Our tube-handling robot carries a code reader next to its gripper, where it can be knocked against racks. It needs a guard that also steadies it.

The reader is a box 42 mm wide (x), 40 mm deep (y) and 39 mm high, and weighs 100 g. Datum: centre of its top face, z up. Two M4 threads in the top, at (−10, ±8), hold it; their screws come down through a hanger plate, then through your part. The window is in the underside and needs a free view. Both cables leave through the y = −20 side.

Low down, an angle fixed to the gripper offers a level face at z = −38, on the +x side, with two holes for M3 screws at x = 30, y = ±14. The screws come from below, and there is no room for a spanner above. Keep inside x = 36.

500 a year, cleaned with disinfectant.

A guard that leaves the underside and the cable side free is a bent strip: over the top, down both sides, and out into two feet. I make it of 1.5 mm stainless steel, laser cut with four bends and 40 mm wide like the reader is deep.

The sides stand 44 mm apart inside, which gives the 42 mm box 1 mm on each side. The feet end at z = −38, so the reader's underside lies 1 mm below them and its window sees past.

Two 4.5 mm holes in the top let the reader's own screws clamp hood and hanger together.

No spanner fits above the feet, so M3 nuts are pressed into 4.2 mm holes; they have to be the hardened kind made for stainless sheet. Both feet have a pair, and the outer pair is spare. The inner foot ends at x = 35.25, within the limit.

CAD program (build123d, mm):

```python
"""Reader hood. Both feet have pressed-in nuts, of the hardened kind for stainless sheet; those of the outer foot are spare.
The brief's datum, the centre of the reader's top face, lies at (-60, 0, -55) here; the axes point the same way."""

from build123d import *

CLEARANCE = {2: 2.4, 2.5: 2.9, 3: 3.4, 4: 4.5, 5: 5.5, 6: 6.6, 8: 9}
READER_AT = -60
READER_TOP = -55
READER_SCREWS = ((-10, -8), (-10, 8))
PLATE, MOUNT_WIDTH, HOOD_SPAN, HOOD_SOLE, HOOD_FOOT, HOOD_HOLES = 1.5, 40, 45.5, -93, 12.5, (60, 28)
SHEET = 2.5
CORNER_R = 2
CLINCH_HOLE = 4.2


def raised(places, by):
    return [place * Pos(0, 0, by) for place in places]


def drill(places, d, depth):
    with Locations(*places):
        Cylinder(d / 2, depth, align=(Align.CENTER, Align.CENTER, Align.MAX), mode=Mode.SUBTRACT)


def bent_strip(line, thick):
    """The side view of a strip along these corners, bent to an inner radius of one thickness."""
    with BuildSketch(Plane.XZ) as side:
        with BuildLine():
            FilletPolyline(*line, radius=1.5 * thick)
        trace(line_width=thick)
    return side.sketch


HOOD_TOP = READER_TOP + PLATE
HOOD_SIDE = ((HOOD_SPAN / 2, HOOD_TOP - PLATE / 2), (HOOD_SPAN / 2, HOOD_SOLE + PLATE / 2), (HOOD_SPAN / 2 + HOOD_FOOT, HOOD_SOLE + PLATE / 2))
HOOD_LINE = [(READER_AT - x, z) for x, z in HOOD_SIDE[::-1]] + [(READER_AT + x, z) for x, z in HOOD_SIDE]
READER_PLACE = Pos(READER_AT, 0, READER_TOP)
READER_HOLES = [READER_PLACE * Pos(*p, PLATE + SHEET) for p in READER_SCREWS]
HOOD_NUTS = [Pos(READER_AT + x * HOOD_HOLES[0] / 2, y * HOOD_HOLES[1] / 2, HOOD_SOLE + PLATE) for x in (1, -1) for y in (1, -1)]


def bent_plate(line, thick, width):
    """A strip of the reader's mount, with the corners of both ends rounded."""
    with BuildPart() as part:
        extrude(bent_strip(line, thick), width / 2, both=True)
        ends = [part.faces().sort_by(lambda face: (face.center() - (x, 0, z)).length)[0] for x, z in (line[0], line[-1])]
        fillet([edge for end in ends for edge in end.edges().group_by(SortBy.LENGTH)[0]], CORNER_R)
    return part.part


with BuildPart() as part:
    add(bent_plate(HOOD_LINE, PLATE, MOUNT_WIDTH))
    drill(raised(READER_HOLES, -SHEET), CLEARANCE[4], PLATE)
    drill(HOOD_NUTS, CLINCH_HOLE, PLATE)

result = part.part
```
